We need 200 shelves a year for a robot's nose, to carry its light strip and a 160 g lidar.

Axes: y forward from the wheel axle, x from the centreline, in mm.

- Supports: four posts with M6 threads at x ±190, y 285 and 401. Roof props stand over them and pass 1,000 N straight down.
- Light strip: lenses around the front, screwed from below (2.9 mm screws) at x 0 and ±200, y 440.5. Two more screws per corner lie 75.5 from the corner centre (±255, 365), at 15 and 75 degrees from the x axis. The lenses end at y 350.
- Shell: inner face 101 from those corner centres. It lifts off upwards with all that it carries: behind y 343 its rails reach in to x ±345, behind y 290 its screw flanges to x ±338, and at y 300 to 320 a stop button on the right to x 334.
- Lidar: 60 square, standing through the shelf at y 385, hung on M4 screws at (45, 365), (45, 405) and (-45, 385).
- Battery terminals and fuse rise through at y 283 to 313, within x ±137.
- The lift comes out upwards behind y 270.

The roof's load passes through the shelf at the posts, so the sheet itself carries only lights and lidar. A flat 3 mm 6061 plate does that, and laser cutting gives outline and holes in one go.

The front edge follows the shell with a 99 mm corner radius, 2 mm inside it. If something pushes the shell in, the shelf backs it. The full width of 708 mm is needed only under the lenses, so behind y 349 the plate narrows to 660. As the shell lifts off, the plate clears its rails by 6 mm, its flanges by 8 and its stop button by 4. Its rear edge at y 273 leaves the lift 3 mm.

A bay 356 mm wide and 70 mm deep opens the rear edge over the battery, which leaves terminals and fuse within reach. Its sides stay 8 mm or more from the post holes. The lidar gets a 63 mm square window, 1.5 mm clear all round, so that it can be tilted. The screw holes have normal clearance: 6.6, 4.5 and 3.4 mm.

The model, in CadQuery:

```python
"""Front shelf."""

import math
import cadquery as cq


def sin(angle):
    return math.sin(math.radians(angle))


def cos(angle):
    return math.cos(math.radians(angle))


def pair(x, y=0):
    return [(x, y), (-x, y)]


def around(centres, points):
    return [(x + u, y + v) for x, y in centres for u, v in points]


CLEAR = {3: 3.4, 4: 4.5, 5: 5.5, 6: 6.6, 8: 9}  # clearance holes
THIN = 3
CORNER_X, CORNER_Y = 255, 365
LENS_R = 88
LENS_DEEP = 25
LENS_MID = LENS_R - LENS_DEEP / 2
BAR_SCREWS = (-200, 0, 200)
LENS_SCREWS = [(LENS_MID * cos(a), LENS_MID * sin(a)) for a in (15, 75)]
SHELF_R = 99
SHELF_EDGE = 273
SHELF_NARROW = (330, 349)
POST_X, INNER_POST_Y, OUTER_POST_Y = 190, 285, (401, 452)
SHELF_POSTS = [pair(POST_X, INNER_POST_Y) + pair(POST_X, y) for y in OUTER_POST_Y]  # this shelf's four, then those of another shelf at the robot's rear
SHELF_BAY = (356, 70, 15)  # in the front shelf, over the battery's terminals
LIDAR_Y = 385
LIDAR_W = 60
LEVEL_SCREWS = [(45, 20), (45, -20), (-45, 0)]


def spots(place, points):
    """Where points of a placed part lie in plan."""
    return [(place * cq.Location((x, y, 0))).toTuple()[0][:2] for x, y in points]


LENSES_AT = [
    cq.Location((CORNER_X, CORNER_Y, 0)),
    cq.Location((-CORNER_X, CORNER_Y, 0), (0, 0, 1), 90),
]  # on the front shelf
SHELF_LENS_SCREWS = [(x, CORNER_Y + LENS_MID) for x in BAR_SCREWS] + [p for at in LENSES_AT for p in spots(at, LENS_SCREWS)]
SHELF_LEVEL_SCREWS = around([(0, LIDAR_Y)], LEVEL_SCREWS)


def cutout(width, height, radius, x, y):
    return (
        cq.Workplane("XY")
        .box(width, height, 4 * THIN)
        .edges("|Z")
        .fillet(radius)
        .translate((x, y, 0))
    )


def shelf_blank(scanner_y, scanner_w):
    blank = (
        cq.Workplane("XY", origin=(0, SHELF_EDGE, -THIN))
        .box(2 * (CORNER_X + SHELF_R), CORNER_Y + SHELF_R - SHELF_EDGE, THIN, centered=(True, False, False))
        .edges("|Z and >Y")
        .fillet(SHELF_R)
    )
    for x, y in pair(SHELF_NARROW[0] + 30, SHELF_NARROW[1]):
        blank = blank.cut(cutout(60, 200, 6, x, y - 100))
    return blank.cut(cutout(scanner_w + 3, scanner_w + 3, 4, 0, scanner_y))


wide, deep, radius = SHELF_BAY
shelf = (
    shelf_blank(LIDAR_Y, LIDAR_W)
    .cut(cutout(wide, 2 * deep, radius, 0, SHELF_EDGE))
    .faces(">Z")
    .workplane(origin=(0, 0, 0))
    .pushPoints(SHELF_POSTS[0])
    .hole(CLEAR[6])
    .pushPoints(SHELF_LEVEL_SCREWS)
    .hole(CLEAR[4])
    .pushPoints(SHELF_LENS_SCREWS)
    .hole(CLEAR[3])
)

result = shelf
```
